A hand-tightened pipe clamp is drawn shut by one bolt that swings out of an open slot. Design that bolt. Distances are from its pivot axis, along the bolt.

- It turns on a slotted spring pin, 3.23 mm across as fitted and 3.43 mm when free, held in a fork. The fork is 6.9 mm wide at its narrowest beside the pivot end, and its floor lies 6 mm from the axis, to one side of the tight bolt.
- Its other end passes a 6.9 mm slot and a washer of 6.5 mm bore.
- The nut is 1/4-20 UNC, threaded over 11.4 mm. Its face is 20.1 mm out when tight, 17.1 mm on an empty clamp, and must have full thread 12 mm further out than tight.
- Reach: 55 mm at most.
- Tension: 1.58 kN.
- Clean room air, wiped with isopropanol, up to 200 °C; no coating that can flake.
- 50,000 a year.

The nut needs full thread out to 20.1 + 12 + 11.4 = 43.5 mm. I make the bolt 46.5 mm long with a 0.9 mm end chamfer, which leaves full thread to 45.6 mm. The thread starts at 10 mm, well inside the nut's innermost place.

Stainless 304 needs no coating. At 50,000 a year the bolt is cold headed from wire and its thread rolled, so the plain shank stays at the rolling blank's 5.45 mm. The head is a 9 mm ball, 1.65 times the wire, with a 1 mm radius at the neck.

Trimmed to two flats 6.4 mm apart, the ball turns in the 6.9 mm fork. The 3.5 mm eye clears the spring pin even when free, and a countersink leads the pin in. About 30 mm² of metal remains beside the eye against 20.5 mm² in the thread, so the thread is the weakest section, at 1580 / 20.5 = 77 MPa.

The part in OpenSCAD (millimetres):

```openscad
// Swing bolt.

$fn = 96;

BOLT_D = 6.35;
BOLT_L = 46.5;  // from the middle of the eye
BOLT_CHAMFER = 0.9;
SHANK_D = 5.45;  // the plain shank is the blank for the rolled thread, of class 2A: 5.40 to 5.50
PLAIN_L = 10;
EYE_R = 4.5;
EYE_W = 6.4;
NECK_R = 1;
EYE_HOLE = 3.5;  // clears the spring pin when free
EYE_COUNTERSINK = 4;

eps = 0.01;

// Half of the bolt's section: a ball on a plain shank, then the thread
module bolt_section() {
    intersection() {
        offset(r = -NECK_R) offset(delta = NECK_R) {
            circle(EYE_R);
            translate([-SHANK_D / 2, 0])
                square([SHANK_D, BOLT_L - BOLT_CHAMFER]);
        }
        translate([0, -BOLT_L])
            square(2 * BOLT_L);
    }

    // Thread
    polygon([
        [0, PLAIN_L],
        [BOLT_D / 2, PLAIN_L],
        [BOLT_D / 2, BOLT_L - BOLT_CHAMFER],
        [BOLT_D / 2 - BOLT_CHAMFER, BOLT_L],
        [0, BOLT_L]
    ]);
}

// Hole of the eye, countersunk at z = 0 and going up
module eye_hole() {
    translate([0, 0, -eps]) {
        cylinder(d = EYE_HOLE, h = EYE_W + 2 * eps);
        cylinder(r1 = EYE_COUNTERSINK / 2 + eps, r2 = 0, h = EYE_COUNTERSINK / 2 + eps);
    }
}

module bolt() {
    difference() {
        // Flats and hole of the eye
        intersection() {
            rotate_extrude() bolt_section();
            cube([2 * BOLT_L, EYE_W, 3 * BOLT_L], center = true);
        }
        translate([0, EYE_W / 2, 0])
            rotate([90, 0, 0])
                eye_hole();
    }
}

bolt();
```
